- Where the leads of a robot's base plug into its body, so that the two can be parted.
- Datum: centreline of the body's upright; heights from the floor.
- Upright: 80 mm wide, back face at y 20, with slots for M6 nuts at x ±20.
- Four panel sockets stand upright in a row: M20 thread 16 mm long, 24 mm bezel above, nut 24 mm across flats below. Leads arrive from below and leave upward. The sockets' panel lies at z 382.
- A hand pulls each plug with up to 50 N, up or down.
- Room: x ±110, y 20 to 80, z 365 to 430.
- Dry indoors, hidden behind a cover.
- 1,000 a year, one in each robot.

Four sockets in a row and two slots to screw to suggest one sheet with one bend. I use 2 mm 5052 aluminium, laser cut and tumbled. It can stay bare behind a cover.

The sockets sit in 20.2 mm holes, 34 mm apart. A 24 mm nut measures 27.7 mm over its corners, which leaves 6 mm between neighbours. The row lies at y 50, with the shelf 136 mm wide and ending at y 68.

Near the upright the shelf narrows to 60 mm, the width of its upright flange. A 50 N pull at 28 mm from the flange bends that neck with 1,400 / (60 × 4 / 6) = 35 MPa. At an outer socket it also twists it with 50 × 51 / (60 × 4 / 3) = 32 MPa. The yield is about 190.

The flange points up, clear of the nuts and leads below. Its two 6.6 mm holes are at z 402, in line with the slots.

The part in CadQuery (millimetres):

```python
"""Plug shelf. Its underside is z 0 here, 382 above the floor; x and y are the brief's. With its four plugs pulled, the body can be unscrewed and lifted off the base."""

import math
import cadquery as cq

SIDES = (-1, 1)
CLEAR = {2.5: 2.9, 2.9: 3.4, 3: 3.4, 3.5: 3.9, 4: 4.5, 5: 5.5, 6: 6.6, 8: 9}
SWITCH_D = 20
THIN = 2
SPINE_D = 40
SLOT_X = 20
SPINE_FACE = SPINE_D / 2
SHELF_Z, SHELF_SCREW_Z, SHELF_SOCKETS = 382, 402, [(x, 50) for x in (-51, -17, 17, 51)]  # where the base's four leads plug into the body

SHELF_SCREWS = [(s * SLOT_X, SHELF_SCREW_Z) for s in SIDES]

(x, y), half, start = SHELF_SOCKETS[-1], SLOT_X + 10, SPINE_FACE + 2 * THIN
right = [(half, start), (half, start + 6), (x + 17, start + 6), (x + 17, y + 18)]

shelf = (
    cq.Workplane("XY")
    .polyline(right + [(-px, py) for px, py in reversed(right)])
    .close()
    .extrude(THIN)
    .edges("|Z")
    .edges("<X or >X")
    .fillet(8)
    .faces(">Z")
    .workplane(origin=(0, 0, 0))
    .pushPoints(SHELF_SOCKETS)
    .hole(SWITCH_D + 0.2)
)

# A sheet's bend of inner radius THIN, with its leg
inner, outer = THIN, 2 * THIN
top = outer + SHELF_SCREW_Z - SHELF_Z + 6
diagonal = math.sqrt(0.5)
flange = (
    cq.Workplane("YZ")
    .moveTo(start, THIN)
    .threePointArc((start - inner * diagonal, outer - inner * diagonal), (start - inner, outer))
    .lineTo(start - inner, top)
    .lineTo(start - outer, top)
    .lineTo(start - outer, outer)
    .threePointArc((start - outer * diagonal, outer - outer * diagonal), (start, 0))
    .close()
    .extrude(half, both=True)
    .edges("|Y")
    .edges(">Z")
    .fillet(3)
    .faces("<Y")
    .workplane(origin=(0, 0, 0))
    .pushPoints([(px, pz - SHELF_Z) for px, pz in SHELF_SCREWS])
    .hole(CLEAR[6])
)

result = shelf.union(flange)
```
